Two 1 mm plywood skins meet at the rear of a straight drone wing, 1,400 mm long. Between the ribs nothing holds them together, and the ribs stop 26 mm short of the trailing edge. Design what joins the skins there.

The clear gap between them is 0.6 mm at the trailing edge, 2.4 mm at 5 mm ahead of it, 5.1 mm at 13 mm and 9.4 mm at 26 mm. It opens a little more upward than downward from the chord line.

The joint passes 0.5 N per mm of length in shear, and people will pick the wing up by this edge. Carbon spars keep the wing's length constant from frost to 70 °C, so the piece must not push or pull on the skins. Some water will get in. Yearly need: 150.

A long wedge between the skins does the job. I make it of spruce, which barely changes length along the grain, glues well to plywood and weighs little. It is sawn to 1,400 mm from a bevelled strip. Water can reach it, so its front, back and ends are varnished. The two bevels stay bare, because the glue must grip wood and not varnish; the glue then seals them.

It starts 5 mm ahead of the trailing edge. Further back the gap, less 0.2 mm of glue on each face, soon leaves a feather edge that would break in handling. It ends 13 mm ahead, well clear of the ribs.

That gives a section 8 mm wide, 2.0 mm thick at the rear and 4.7 mm at the front, with its bevels set to the two skins separately. On 8 mm of glue, 0.5 N/mm is only 0.06 MPa. The width is there for the hand that grips the edge.

The part in build123d (millimetres):

```python
"""Centre trailing strip. x runs forward from the trailing edge, y up from the chord line, and z along the wing from the strip's left end."""

import math
from functools import cache
from build123d import *

BOND = 0.2
JOINT_X = 700
ROOT_CHORD, TIP_CHORD, TIP_SWEEP = 325, 168, 46
PANEL_FROM, PANEL_TO = 8, 1250
FOIL_UP, FOIL_DOWN = 0.095, 0.055  # heights above and below the chord, as parts of it
SKIN, TRAILING = 1, 1.3  # a skin's wall, and its height at the trailing edge. Birch aircraft plywood, face grain spanwise: it stays as long as the carbon in sun and frost
WEDGE = (5, 13)  # the strip begins and ends so far ahead of the trailing edge
AILERON_FROM = 632


def both(half):
    return (-half, half)


def foil_height(u, chord, height):
    return 10 * height * chord * (0.2969 * u**0.5 - 0.126 * u - 0.3516 * u**2 + 0.2843 * u**3 - 0.1036 * u**4) + math.copysign(TRAILING, height) * u


def centre_plan(x):
    """Chord and leading edge at x: here of the centre wing, below of an outer panel."""
    return ROOT_CHORD, 0


def panel_plan(x):
    return ROOT_CHORD + (TIP_CHORD - ROOT_CHORD) * x / PANEL_TO, -TIP_SWEEP * x / PANEL_TO


def skin_z(plan, x, y, height):
    chord, nose = plan(x)
    return foil_height((nose - y) / chord, chord, height)


AILERON_SKEW = math.degrees(math.atan((ROOT_CHORD - TIP_CHORD - TIP_SWEEP) / PANEL_TO))
CENTRE_SPAN = both(JOINT_X)
WEDGE_SPANS = {centre_plan: CENTRE_SPAN, panel_plan: (PANEL_FROM + 1, AILERON_FROM)}  # beyond the aileron a bead of glue does


def wedge_frame(plan, side=1):
    """Lies on the trailing edge, and its x runs along it."""
    return Pos(0, -ROOT_CHORD, 0) * Rot(0, 0, side * AILERON_SKEW * (plan is panel_plan))


@cache
def wedge_section(plan):
    corner = lambda y, height: (y, round(skin_z(plan, *tuple((wedge_frame(plan) * Pos(0, y, 0)).position)[:2], height) - math.copysign(SKIN + BOND, height), 2))
    with BuildSketch() as section:
        Polygon(*[corner(y, -FOIL_DOWN) for y in WEDGE], *[corner(y, FOIL_UP) for y in WEDGE[::-1]], align=None)
    return section.sketch


def wedge(plan):
    start, end = WEDGE_SPANS[plan]
    with BuildPart() as strip:
        extrude(wedge_section(plan), amount=end - start)
    return strip.part


@cache
def make_centre_trailing_strip():
    return wedge(centre_plan)


result = make_centre_trailing_strip()
```
